- Job: screen the earthed steel lid of a 12 kV breaker tank, and the screw ends under it, from live joints below. Three live bolt heads stand 74 mm under the lid; the impulse test is 75 kV.
- Datum: middle of the front row of bushings; x to the right, y to the rear.
- Six bushings at x = 0 and ±120.6 mm, y = 0 and 165 mm. Their flanges are 92 mm square with undersides 18 mm below the lid, and carry this part. Their tails below are 66 mm across.
- Live bolts: y = 73 mm, on the three phase lines, each under a push-on silicone boot for 12 kV. Earthed screw ends reach 10 mm below the lid.
- Keep free: an inspection opening that ends at y = −65 mm.
- The lid is lowered with this part on it, through a mouth x = ±188 mm that ends at y = 247 mm. An earthed lug reaches in to x = −177 mm.
- Dry air up to 40 °C; no load but its own weight. 150 a year.

Air alone would need about 120 mm for 75 kV, and there is 74 mm between bolt heads and lid. A solid sheet between them has to make up the difference. It can't do so alone: round its side edge the way from an outer bolt head to the lid is 68 mm to the edge, 3 mm past it and 18 mm up, or 89 mm of air, which is 31 mm short. On the left the earthed lug is nearer still. It lies level with the sheet, 4 mm past its edge, with a glass-fibre angle on the tank wall under it. From the bolt head it is 54.5 mm to the angle's edge, 3 mm up past it and 18.5 mm on to the lug, or 76 mm, which is 44 mm short. The lug leaves no room for a wider sheet, so the boots on the bolts must insulate both paths. The breaker must not be energised without them, and the impulse test has to prove sheet and boots together.

- Material: 3 mm GPO-3, a glass-polyester laminate that resists surface tracking. It is flat, so it is simply cut to outline, with no mould.
- It is bonded under the six flanges. That needs no screws, which would bring metal back into the gap, and it holds the sheet below the screw ends.
- Six 68 mm holes pass the 66 mm tails with 1 mm all round.
- The sheet is 346 mm wide. Its edge passes the earthed lug with about 4 mm to spare as the lid goes down.
- From front to rear it runs from y = −63 to 243 mm: 2 mm short of the inspection opening and 4 mm short of the mouth's rear edge.
- The corners are rounded to 6 mm.

The model, in CadQuery:

```python
"""Lid liner. The origin is on its underside, 287 mm in front of the middle of the front row of bushings."""

import cadquery as cq

LAMINATE_T = 3
LID_LINER_X, LID_LINER_Y = 173, (224, 530)
PHASES = (-120.6, 0, 120.6)
FRONT_ROW, ROW_PITCH = 287, 165
BUSHINGS = [(x, y) for x in PHASES for y in (FRONT_ROW, FRONT_ROW + ROW_PITCH)]
TAIL_SHED_R = 33

result = (
    cq.Workplane("XY")
    .center(0, sum(LID_LINER_Y) / 2)
    .rect(2 * LID_LINER_X, LID_LINER_Y[1] - LID_LINER_Y[0])
    .extrude(LAMINATE_T)
    .edges("|Z")
    .fillet(6)
    .faces(">Z")
    .workplane(origin=(0, 0, LAMINATE_T))
    .pushPoints(BUSHINGS)
    .hole(2 * TAIL_SHED_R + 2)
)
```
